- What it does: clamps the front cap of an electric cylinder to its barrel, and offers the machine builder an M6 mounting thread in the same spot.
- Datum: the cap's front face.
- Cap: counterbore 11.5 mm wide and 23 mm deep, then 6 mm of metal with a 6.6 mm hole.
- Barrel: M6 thread, 18 mm deep, starting 29 mm behind the face.
- Machine: M6 screws from the front. ISO 15552 asks for 16 mm of thread. Nothing may stand out of the face.
- It is tightened from the front.
- Load: a quarter of 1,357 N, so 340 N, pulling.
- Dry indoor air.
- 4,000 a year.

Two threads share one axis, so the head becomes a long sleeve. It is turned from 42CrMo4 bar, 10 mm across and 22.5 mm long, and ends 0.5 mm below the cap's face. Round the female M6 there is 2 mm of wall.

Tightening needs a grip at the mouth of the same hole. A hexagon socket, with room for its broach, would take 4.5 mm and leave 13.5 mm of thread, 2.5 mm short of the standard. So a slot 2 mm wide and 2 mm deep is milled across the end of the head, and the hole is plain to the same depth, which keeps the slot's burrs out of the thread. The thread then runs from 2 to 18 mm, which is the 16 mm asked for. Customers need screws long enough to reach it.

The slot takes a flat bit 10 mm wide, ground to fit, and the counterbore keeps the bit centred. Tightening to 6 N m draws the bolt to about 5 kN, far above the 340 N load. The bit then presses on each wall with 750 N, over 3.8 mm², which is about 200 MPa and easy for 42CrMo4.

The drill goes to 20 mm, and its point stops 1.6 mm short of the underside of the head. Round the rim of the hole the floor is 2.5 mm thick, so the shank hangs on about 36 mm² in shear, twice the section of its relief groove. At 5 kN that is 140 MPa. The shank is 22 mm long and puts 16 mm into the aluminium barrel. At its 4.7 mm relief groove, 340 N on 17 mm² is 20 MPa, before tightening.

The model, in OpenSCAD:

```openscad
// Cap bolt. z = 0 is the front end of its head, 0.5 mm behind the cap's face, and z runs toward the barrel.

$fn = 96;

EDGE = 0.4;  // broken edges
THREAD_START = 0.7;
M6 = [6, 1];
RELIEF_W = 2;
BOLT_HEAD_D = 10;
BOLT_SLOT_W = 2;
BOLT_HEAD_L = 22.5;
BOLT_SHANK_L = 22;
// a slot for a flat bit; a hexagon socket would cost 2.5 of thread
BOLT_SLOT_DEEP = 2;
BOLT_PILOT_D = 6.2;
BOLT_PILOT_DEEP = 2;
// depths from the head's end; they leave the 16 of thread that the standard asks for
BOLT_TAP = 18;
BOLT_DRILL = 20;
BOLT_RELIEF_D = 4.7;
eps = 0.01;

// Tap drill of a thread.
function core(thread) = thread[0] - thread[1];

// A hole from the head's end.
module bore(d, deep) {
    translate([0, 0, -eps])
        cylinder(d = d, h = deep + eps);
}

// A blind hole with the point of a 140 degree drill.
module drilled(d, deep) {
    rotate_extrude()
        polygon([
            [0, -eps],
            [d / 2, -eps],
            [d / 2, deep],
            [0, deep + d / 2 * tan(20)]
        ]);
}

// Head, thread relief and shank, turned in one piece.
module blank() {
    head_r = BOLT_HEAD_D / 2;
    shank_r = M6[0] / 2;
    relief_r = BOLT_RELIEF_D / 2;
    end = BOLT_HEAD_L + BOLT_SHANK_L;

    rotate_extrude()
        polygon([
            [0, 0],
            [head_r - EDGE, 0],
            [head_r, EDGE],
            [head_r, BOLT_HEAD_L],
            [relief_r, BOLT_HEAD_L],
            [relief_r, BOLT_HEAD_L + RELIEF_W],
            [shank_r, BOLT_HEAD_L + RELIEF_W],
            [shank_r, end - THREAD_START],
            [shank_r - THREAD_START, end],
            [0, end]
        ]);
}

module bolt() {
    difference() {
        blank();
        drilled(core(M6), BOLT_DRILL);
        bore(M6[0], BOLT_TAP);
        bore(BOLT_PILOT_D, BOLT_PILOT_DEEP);
        translate([-BOLT_HEAD_D / 2 - 1, -BOLT_SLOT_W / 2, -eps])
            cube([BOLT_HEAD_D + 2, BOLT_SLOT_W, BOLT_SLOT_DEEP + eps]);
    }
}

bolt();
```
